- Needed: 100,000 a year of the top cover for a toy quadcopter with four lit guards. Light must pass through it.
- Datum: craft centre, z = 0 at the outer seam with the frame below; nose toward −y.
- The frame's outline is 127 x 127 mm. Its outer wall's inner face lies 0.85 mm inside that outline.
- Four frame ducts, 47 mm bore, at (±34.5, ±34.5), end at z −4.5.
- Screws 1.4 x 5 come up through a 0.7 mm floor whose top is at z −4.5, at (±59.6, ±47.3), (±17, ±58.3), (±41, 0), (0, −41), (0, 38).
- A key on the frame fills x 0, y −38.8 to −36.8, up to z −1.5.
- Light strips round the ducts end at z −4.8 and must not climb out.
- Plugs on the circuit board reach z −1.8.
- An antenna wire at y −3.7, from x −48.5 to −20.5, reaches z −0.9. Its fork on the frame, at x −41 and y −5.1 to −2.3, reaches z −0.4.
- The carton allows 17 mm above the seam.
- A hand presses with 50 N on the middle of the back.

The cover must be light, glow and still take a hand's push. White PP, injection moulded with a 0.7 mm wall, does the first two.

For the push, the shell's own duct walls and twelve screw bosses run down to z −4.5 and stand on the frame, so the load does not hang on the outer skin alone. A faceted back rises to 11.7 mm on a foot 24 mm wide. The 50 N still needs a test.

A lip 1.2 mm deep, set 1.05 mm inside the outline, locates the shell in the frame with about 0.2 mm play. Bosses of about 3.1 mm have 1.1 mm pilots, 4.8 mm deep or more, for the 4.3 mm of screw that enters them.

The nose boss is 41 mm from the centre and the tail boss 38 mm. Turned round, the tail boss lands on the frame's key, so the shell fits one way only. Three short ribs at each duct end 0.3 mm above the light strip and keep it down.

The part in build123d (millimetres):

```python
"""Upper shell."""

import functools
import math
from build123d import *

WALL = 0.7
PLAN = 127
ROTOR = 34.5  # each rotor axis from the centre, both ways
GUARD = [(0, 54), (14, PLAN / 2), (45, PLAN / 2), (PLAN / 2, 49), (PLAN / 2, 12.7), (49, 0)]  # a quarter of the outline
CORNER_R = 1.2
CREST = 2.5  # top of the guards
BEVEL = 2.7  # the crest lies this far inside the outline
REVEAL = 0.4  # step at the seam
LIP_INSET, LIP_DEPTH = 1.05, 1.2
BORE = 47
BORE_TOP = -1.5
DUCT_SEAM = -4.5
BORE_DRAFT = 0.06
OUTER_RIM = [(15, 60), (44, 60), (60, 47.3), (60, 14.2), (47.5, 2.6)]  # where a funnel meets the crest
FRONT_RIM = [*OUTER_RIM, (30, 3), (13, 10), (8.2, 45.5)]
REAR_RIM = [*OUTER_RIM, (30, 2.3), (12.3, 10.5), (8.2, 45.5)]
QUARTERS = [(1, -1), (-1, -1), (-1, 1), (1, 1)]  # rotors 1 to 4
SPINE_RIDGE = [(0, -24, 9.3), (0, -5, 11.7), (0, 11.5, 11), (0, 28, 8.7)]
SPINE_SHOULDER = [(5.3, -26.5, 7.2), (5, -0.8, 10.3), (4.9, 6.5, 10.2), (4.6, 29.5, 7)]
SPINE_HIP = [(11.4, -5.5, 4.6), (11, 7, 4.2)]
SPINE_FOOT = [(4.6, -48), (6.9, -46.5), (12, -8.5), (11.3, 9), (6.6, 47), (4.2, 48)]
NOSE_NOTCH = [(0, -22.5, 10.5), (0, -33.5, 4), (5, -49, 2.5)]  # apex, start of the floor, mouth
TAIL_NOTCH = [(0, 27, 9.8), (0, 36, 4.2), (4.5, 49, 2.5)]
PROW = [(0, 53.5, 1.1), (7.3, 48.5, CREST), (14, 62, CREST)]  # the deck falls to the notch at nose and tail
WING_RIDGE = [(8, -6, 5.2), (30, -0.6, 3.6)]
WING_FOOT = [(8, -10.8), (30, -2.1), (30, 1.4), (8, 11.2)]
WING_TIP = (44, -0.5)
VENT = [(16.5, -3.3), (28.3, -0.4), (16.5, 5.8)]
VENT_WALL_FOOT = 0.3
SCREW_L = 5
PILOT_D = 1.1
BOSS_D = 3.1
CORNER_SCREW, END_SCREW, SIDE_SCREW = (59.6, 47.3), (17, 58.3), (41, 0)
NOSE_SCREW, TAIL_SCREW = (0, -41), (0, 38)  # unlike, so that the shell fits one way round only
CORNER_SCREWS, END_SCREWS = ([(sx * x, sy * y) for sx, sy in QUARTERS] for x, y in (CORNER_SCREW, END_SCREW))
SIDE_SCREWS = [(side * SIDE_SCREW[0], SIDE_SCREW[1]) for side in (1, -1)]
SHELL_SCREWS = [*CORNER_SCREWS, *END_SCREWS, *SIDE_SCREWS, TAIL_SCREW, NOSE_SCREW]
BOSS_CORES = [(CORNER_SCREWS, 0.7), (SIDE_SCREWS, 1.3), ([NOSE_SCREW], 2.1), ([TAIL_SCREW], 2.7)]  # these holes run on toward the skin
FIN_T = 0.75
STRIP_T = 1.1
STRIP_KEEPERS = (-75, 45, 165)
UP = (Align.CENTER, Align.CENTER, Align.MIN)
DOWN = (Align.CENTER, Align.CENTER, Align.MAX)


def all_round(quarter):
    """A quarter outline, given from the y axis to the x axis, mirrored into a whole one that runs anticlockwise."""
    half = quarter + [(x, -y) for x, y in quarter[::-1] if y]
    return (half + [(-x, y) for x, y in half[::-1] if x])[::-1]


def inset(corners, by):
    """The corners of an anticlockwise polygon whose sides have moved in."""
    moved = []
    for k, corner in enumerate(corners):
        a, b = ((Vector(q) - Vector(p)).normalized() for p, q in ((corners[k - 1], corner), (corner, corners[(k + 1) % len(corners)])))
        step = Vector(-a.Y - b.Y, a.X + b.X) * (by / (1 + a.dot(b)))
        moved.append((corner[0] + step.X, corner[1] + step.Y))
    return moved


def guard_block(levels):
    """The outline of the four guards, lofted through (height, inset) levels."""
    with BuildPart() as block:
        for z, by in levels:
            with BuildSketch(Plane.XY.offset(z)) as level:
                Polygon(*inset(all_round(GUARD), by), align=None)
                fillet([v for v in level.vertices() if min(abs(v.X), abs(v.Y)) > 1], CORNER_R)
        loft(ruled=True)
    return block.part


def duct(quarter, rim, bore_end, rim_z, wall):
    """One half of a duct: the bore from the duct's seam, then the funnel out to its octagonal rim. With a wall, its hidden side."""
    way = math.copysign(1, rim_z - bore_end)
    corners = [Vector(quarter[0] * x, quarter[1] * y) for x, y in inset(rim[::-1], -0.7 * wall)]
    centre = Vector(quarter[0] * ROTOR, quarter[1] * ROTOR)
    spokes = [(corner - centre).normalized() for corner in corners]

    def circle(radius, z):
        on = lambda spoke: centre + spoke.normalized() * radius + Vector(0, 0, z)
        return Wire([Edge.make_three_point_arc(on(a), on(a + b), on(b)) for a, b in zip(spokes, spokes[1:] + spokes[:1])])

    flare = -BORE_DRAFT if way < 0 and not wall else BORE_DRAFT
    sections = [circle(BORE / 2 + wall - min(flare, 0), DUCT_SEAM), circle(BORE / 2 + wall + max(flare, 0), bore_end - way * 0.55 * wall)]
    sections += [Wire.make_polygon([corner + Vector(0, 0, z) for corner in corners]) for z in (rim_z - way * 0.7 * wall, rim_z + way * 0.3)]
    return Solid.make_loft(sections, ruled=True).clean()


def upper_ducts(wall):
    return [duct(q, FRONT_RIM if q[1] < 0 else REAR_RIM, BORE_TOP, CREST, wall) for q in QUARTERS]


def facets(corners, sides=(1, -1)):
    """The faceted solid over corners that are given for the right side."""
    with BuildPart() as solid:
        ConvexPolyhedron(sorted({(side * x, y, z) for x, y, z in corners for side in sides}), align=None)
    return solid.part


def spine(wall):
    """The raised back with a V notch at each end. With a wall, the room under it."""
    top = [(max(x - wall / 2, 0), y, z - 0.95 * wall) for x, y, z in SPINE_RIDGE + SPINE_SHOULDER]
    hip = [(x - 0.85 * wall, y, z - 0.6 * wall) for x, y, z in SPINE_HIP]
    foot = [(x - 0.8 * wall, y, z) for x, y in SPINE_FOOT for z in (CREST - 0.8 * wall, CREST - 2 * wall)]
    with BuildPart() as back:
        add(facets(top + hip + foot))
        for notch in (NOSE_NOTCH, TAIL_NOTCH):
            floor = [(x + wall / 2, y - math.copysign(wall / 3, y), z - 0.9 * wall) for x, y, z in notch]
            add(facets(floor + [(x, y, 14) for x, y, z in floor]), mode=Mode.SUBTRACT)
    return back.part


def wings(wall):
    """The low ridges between front and rear guards. With a wall, the room under them."""
    ridge = [(x, y + wall / 3, z - wall) for x, y, z in WING_RIDGE]
    foot = [(x, y - math.copysign(wall / 2, y), z) for x, y in WING_FOOT for z in (CREST - wall, CREST - 2 * wall)]
    tips = [] if wall else [facets([ridge[1], *[p for p in foot if p[0] == ridge[1][0]], (*WING_TIP, CREST)], (side,)) for side in (1, -1)]
    return [facets(ridge + foot, (side,)) for side in (1, -1)] + tips


def prows(wall):
    return [facets([(x, end * y, z) for x, y, low in PROW for z in (low - wall, CREST + 1)]) for end in (1, -1)]


def round_ducts(angles):
    """Places on the four rotor axes whose x points at these angles, from the outboard side toward the nose or tail."""
    return [Location((sx * ROTOR, sy * ROTOR), 90 - 90 * sx + sx * sy * angle) for sx, sy in QUARTERS for angle in angles]


def upper_room(wall):
    """What lies under the top skin, before the ducts pass through it."""
    with BuildPart() as room:
        add(guard_block([(DUCT_SEAM - 1, 2.5 * wall), (REVEAL + wall / 2, 2.5 * wall + 0.08), (CREST - wall, BEVEL + 0.4 * wall)]))
        add(prows(wall), mode=Mode.SUBTRACT)
        add([spine(wall), *wings(wall)])
    return room.part


@functools.cache
def make_upper_shell():
    with BuildPart() as room:
        add(upper_room(WALL))
        add(upper_ducts(WALL), mode=Mode.SUBTRACT)
        with BuildSketch(Plane.XY.offset(CREST + 2)):  # screw bosses
            with Locations(*SHELL_SCREWS):
                Circle(BOSS_D / 2 + 0.12)
        extrude(amount=DUCT_SEAM - CREST - 2, taper=1, mode=Mode.SUBTRACT)
        with BuildSketch(Plane.XY):  # keepers over the light strips
            with Locations(*round_ducts(STRIP_KEEPERS)), Locations((BORE / 2 + WALL / 2, 0)):
                Rectangle(WALL / 2 + STRIP_T + 0.1, FIN_T + 0.1, align=(Align.MIN, Align.CENTER))
        extrude(amount=DUCT_SEAM, taper=0.7, mode=Mode.SUBTRACT)
        for side in (1, -1):  # the inboard wall of each vent
            with Locations((side * (VENT[0][0] - WALL / 2), (VENT[0][1] + VENT[2][1]) / 2, VENT_WALL_FOOT)):
                Box(WALL, VENT[2][1] - VENT[0][1], 6, align=UP, mode=Mode.SUBTRACT)
    with BuildPart() as shell:
        add(guard_block([(0, REVEAL), (REVEAL, REVEAL + 0.03), (CREST, BEVEL)]))
        add(guard_block([(-LIP_DEPTH, LIP_INSET + 0.08), (0, LIP_INSET)]))  # locating lip
        with Locations(*CORNER_SCREWS):
            Cylinder(4.5, LIP_DEPTH, align=DOWN, mode=Mode.SUBTRACT)
        add(guard_block([(DUCT_SEAM, 2.02), (0, 2.02)]))  # stock for the duct walls and bosses
        add(upper_ducts(0), mode=Mode.SUBTRACT)
        add(prows(0), mode=Mode.SUBTRACT)
        add([spine(0), *wings(0)])
        add(room.part, mode=Mode.SUBTRACT)
        with BuildSketch(Plane.XY.offset(VENT_WALL_FOOT - 0.1)):
            Polygon(*VENT, align=None)
            mirror(about=Plane.YZ)
        extrude(amount=6, mode=Mode.SUBTRACT)
        with Locations(*[(x, y, DUCT_SEAM) for x, y in SHELL_SCREWS]):
            Cylinder(PILOT_D / 2, SCREW_L - 0.2, align=UP, mode=Mode.SUBTRACT)
        for places, length in BOSS_CORES:
            with Locations(*[(x, y, DUCT_SEAM + SCREW_L - 0.2) for x, y in places]):
                Cone(PILOT_D / 2, PILOT_D / 2 - 0.05, length, align=UP, mode=Mode.SUBTRACT)
    return shell.part


result = make_upper_shell()
```
